- Upper front housing of a benchtop lab analyzer. It frames the door and closes the cabinet's front.
- Datum: x = 0 at the cabinet's middle, y = 0 at the seam with the cabinet (forward is negative), z = 0 on the bench. Sizes in mm.
- Cabinet behind it: x ±400, z 22 to 770.
- Door opening: centred on x -150, 484 wide at z 419.5 and 478 at z 616, upper corners of radius 24.
- A separate lower housing fills everything left of x 100 below z 419. Leave a 0.5 gap.
- A flat 2 mm trim panel lies on its front, back face at y -115, x -392 to 283, z 367 to 661.
- Three light bars, 24 x 4, pass through at x 200, z 486, 510 and 534.
- Frame fixing points 20 behind the seam, on the frame's outer faces at x ±386: left at z 470 and 630, right at z 100, 400 and 680.
- Indoors, touched and wiped daily.
- 150 a year; an injection tool of this size is beyond the budget.

At 800 x 748 mm and 150 a year, I pressure form it from ABS sheet in one tool, then rout the openings and paint it. The wall is 4 mm.

Forming asks for draft and soft corners. The sides, top and bottom lean 1.2°, and the outer edges are rounded. The main face stands 102 mm ahead of the seam, and a raised frame brings the trim panel's seat to 115 mm. The frame's root has a 4 mm radius outside and 7.2 mm inside, a little less than 4 mm plus the wall, so the sheet stays thicker where it steps.

The face curves back to the left on an 800 mm radius. The light bars get slots of 28 x 8 mm, 2 mm clear all round, so a routed edge needn't be exact. Left of the door, the front is a strip less than 10 mm wide. It relies on the side wall behind it and on the two left fixing points. The housing itself ends at the seam, so five aluminium cleats are bonded inside its side walls and screwed to the frame.

The part in build123d (millimetres):

```python
"""Bezel, with its origin on the brief's datum. The chin is the lower housing, the fascia the trim panel.

SEAM_Y, BEZEL_Y and SURROUND_Y are measured from a plane 70 behind the seam.
"""

from functools import cache
from math import dist, radians, sqrt, tan
from build123d import *

WIDTH = 800
HEIGHT = 770
SKIRT_Z = 22  # lower edge of all covers
SEAM_Y = -70  # between the formed front and the sheet-metal cabinet
GAP = 0.5  # in every seam
EDGE_R = 8  # along the top, the bottom, the left side and the raised frame's front
WALL, DRAFT = 4, 1.2  # of bezel and chin
BEZEL_Y = -172
SWEEP_R, SWEEP_FROM, SWEEP_RUN_OUT = 800, -60, 10  # the bezel sweeps back to the left, and runs out beyond its side
BEZEL_CORNER_R = (35, 50)  # left, right
SURROUND_X, SURROUND_Z, SURROUND_Y = 294, (356, 672), -185  # raised frame that carries the fascia
SURROUND_R, SURROUND_ROOT_R = 12, 4
WINDOW_HALF, WINDOW_Z = (242, 239), 616  # the door's opening, at its foot and at its head
CHIN_X = 100
CHEEK_Z = 419
STATUS_X, STATUS_Z, STATUS_PITCH, STATUS_SLOT = 200, 510, 24, (24, 4)  # three lamps right of the door
BAY_X = -150  # middle of door and chin
DOOR_CORNER_R = 24
UP = (0, 0, 1)
DOWN = (0, 0, -1)
RIGHT = (1, 0, 0)
SLOPE = tan(radians(DRAFT))


def both(size, middle=0):
    return (middle - size, middle + size)


def span(xs, ys, radius=0, mode=Mode.ADD):
    """A rectangle of the sketch, by its limits."""
    with Locations((sum(xs) / 2, sum(ys) / 2)):
        if radius:
            RectangleRounded(abs(xs[1] - xs[0]), abs(ys[1] - ys[0]), radius, mode=mode)
        else:
            Rectangle(abs(xs[1] - xs[0]), abs(ys[1] - ys[0]), mode=mode)


def block(xs, ys, zs, mode=Mode.ADD):
    """A box of the part, by its limits."""
    with Locations((sum(xs) / 2, sum(ys) / 2, sum(zs) / 2)):
        Box(abs(xs[1] - xs[0]), abs(ys[1] - ys[0]), abs(zs[1] - zs[0]), mode=mode)


def corners(sketch, *points):
    return [min(sketch.vertices(), key=lambda v: dist((v.X, v.Y), p)) for p in points]


def bezel_body(inset=0, back=0):
    """The bezel as a solid, `inset` under its skin, running `back` past the seam."""
    half, front, radius, behind = WIDTH / 2 - inset, BEZEL_Y - SEAM_Y + inset, SWEEP_R - inset, 20
    left = -half - SWEEP_RUN_OUT
    left_y = front + radius - sqrt(radius ** 2 - (left - SWEEP_FROM) ** 2)
    with BuildPart() as surround:
        block((left - 20, half), (SURROUND_Y - SEAM_Y + inset, behind), (0, HEIGHT))
        for x, z, outward in ((SURROUND_X - inset, 0, RIGHT), (0, SURROUND_Z[0] + inset, DOWN), (0, SURROUND_Z[1] - inset, UP)):
            split(bisect_by=Plane((x, 0, z), z_dir=Vector(outward) - (0, SLOPE, 0)), keep=Keep.BOTTOM)
        fillet([e for e in surround.edges() if e.center().X > 0 and e.bounding_box().size.Y > 100], SURROUND_R - inset)
    with BuildPart() as bezel:
        with BuildSketch() as plan:
            with BuildLine():
                Polyline((SWEEP_FROM, front), (half + SLOPE * front, front), (half + SLOPE * behind, behind), (left, behind), (left, left_y))
                RadiusArc((left, left_y), (SWEEP_FROM, front), -radius)
            make_face()
            for corner, r in zip(((left, left_y), (half, front)), BEZEL_CORNER_R):
                fillet(corners(plan, corner), r - inset)
        extrude(amount=HEIGHT + 10)
        add(surround.part)
        fillet([e for e in bezel.edges(Select.NEW) if e.center().Y < behind - 1], SURROUND_ROOT_R + 0.8 * inset)  # the sheet stays thicker at the root
        split(bisect_by=Plane((0, 0, HEIGHT - inset), z_dir=(0, -SLOPE, 1)), keep=Keep.BOTTOM)
        split(bisect_by=Plane((0, 0, SKIRT_Z + inset), z_dir=(0, SLOPE, 1)), keep=Keep.TOP)
        split(bisect_by=Plane((-half, 0, 0), z_dir=(1, SLOPE, 0)), keep=Keep.TOP)
        outermost = [bezel.faces().sort_by(axis)[end] for axis, end in ((Axis.Z, 0), (Axis.Z, -1), (Axis.X, 0), (Axis.Y, 0))]
        fillet(list(dict.fromkeys(e for face in outermost for e in face.edges() if e.center().Y < behind - 1)), EDGE_R - inset)
        split(bisect_by=Plane.XZ.offset(-back), keep=Keep.TOP)
    return bezel.part


def door_window():
    """What is cut out of bezel and fascia for door and chin, seen from the front. It follows the door's draft and corners."""
    (foot, head), sill = WINDOW_HALF, CHEEK_Z + GAP
    with BuildSketch() as window:
        Polygon((BAY_X + foot, sill), (BAY_X + head, WINDOW_Z), (BAY_X - head, WINDOW_Z), (BAY_X - foot, sill), align=None)
        span((-WIDTH / 2 - 30, CHIN_X + GAP), (0, sill))
        fillet(corners(window, *[(x, WINDOW_Z) for x in both(head, BAY_X)]), DOOR_CORNER_R)
        fillet(corners(window, (CHIN_X + GAP, sill)), 4)
    return window.sketch


def status_slots(grow=0):
    with BuildSketch() as slots:
        with GridLocations(1, STATUS_PITCH, 1, 3):
            SlotOverall(STATUS_SLOT[0] + 2 * grow, STATUS_SLOT[1] + 2 * grow)
    return slots.sketch


@cache
def make_bezel():
    with BuildPart() as bezel:
        add(bezel_body())
        add(bezel_body(WALL, back=5), mode=Mode.SUBTRACT)
        with BuildSketch(Plane.XZ):
            add(door_window())
            with Locations((STATUS_X, STATUS_Z)):
                add(status_slots(2))
        extrude(amount=SEAM_Y - SURROUND_Y, mode=Mode.SUBTRACT)
    return bezel.part


result = make_bezel()
```
